On top of a small gearbox, an acetal gear with a belt pulley turns one of a robot's side brushes. It needs a shaft that turns with it. Heights in mm from the floor of the lower bearing.

- Lower bearing: blind bore 2.15, up to height 3.85.
- Upper bearing, in the lid: bore 3.15, heights 14.85 to 17.55. The lid goes on after the shaft is in.
- Gear: bore 1.95, heights 17.75 to 24.75, pressed on from above after the lid is closed. It must not rub on the lid.
- Belt pull: up to 3 N sideways at height 22.65, at 660 rpm.
- Inside the box another gear's rim passes 2.1 from the shaft's axis, between heights 10.15 and 13.15.
- The shaft must not lift out.

The yearly need is 200,000.

The gear overhangs its upper bearing, so the shaft runs right down to the lower one; a short stub in the lid alone would tilt under the belt. I head it from steel wire, which forms steps and a collar without turning them.

The lower part is 2 mm thick and passes the other gear's rim with 1.1 mm to spare. Above that rim a collar, 5.2 mm across and 1 mm high, ends 0.25 mm under the lid and keeps the shaft from lifting out.

Through the lid the shaft is 3 mm thick. It ends in a shoulder 0.15 mm above the lid, and the gear is pressed down onto that, so it can't reach the lid. The shaft's foot stands on the lower bearing's floor and takes the pressing force.

The gear's seat is 2 mm and gets a knurl. Belt pull bends it at the shoulder by 3 x 4.9 = 15 N mm, or 19 MPa, which is little for steel.

CAD program (CadQuery, mm):

```python
"""Idler pin. The lower bearing's floor is at z = 11.95; the foot is drawn 0.05 above it."""

import cadquery as cq

THIN = 1.6
SHAFT_D = 2.0
STEP_D = 3.0
MOTOR_FLATS = 15.1
BOX_FLOOR = 12.8
BOX_TOP = BOX_FLOOR + MOTOR_FLATS
BOX_LID_TOP = BOX_TOP + THIN
GEAR_TOP = 26.6
END_PLAY = 0.2
IDLER_COLLAR_D, IDLER_COLLAR_H = 5.2, 1
SHAFT_FOOT = 12
BELT_Z = 34.6
PULLEY_W = 4.2
BRUSH_GEAR_Z = BOX_LID_TOP + END_PLAY


def turned(*points):
    """The solid of revolution of an (r, z) outline."""
    return cq.Workplane("XZ").polyline(points).close().revolve(360, (0, 0), (0, 1))


def shaft_outline(start, *steps, chamfer_by=0.25):
    """The (r, z) outline of a shaft from z = start through steps of (diameter, z of its end), chamfered at both ends."""
    side, z = [], start
    for d, end in steps:
        side += [(d / 2, z), (d / 2, end)]
        z = end
    first, last = side[0][0], side[-1][0]
    return [(0, start), (first - chamfer_by, start), (first, start + chamfer_by), *side[1:-1], (last, z - chamfer_by), (last - chamfer_by, z), (0, z)]


def idler_outline():
    """The pin's (r, z) outline from its foot up, with a collar under the lid."""
    return shaft_outline(SHAFT_FOOT, (SHAFT_D, GEAR_TOP - IDLER_COLLAR_H), (IDLER_COLLAR_D, GEAR_TOP), (STEP_D, BRUSH_GEAR_Z), (SHAFT_D, BELT_Z + PULLEY_W / 2))


result = turned(*idler_outline())
```
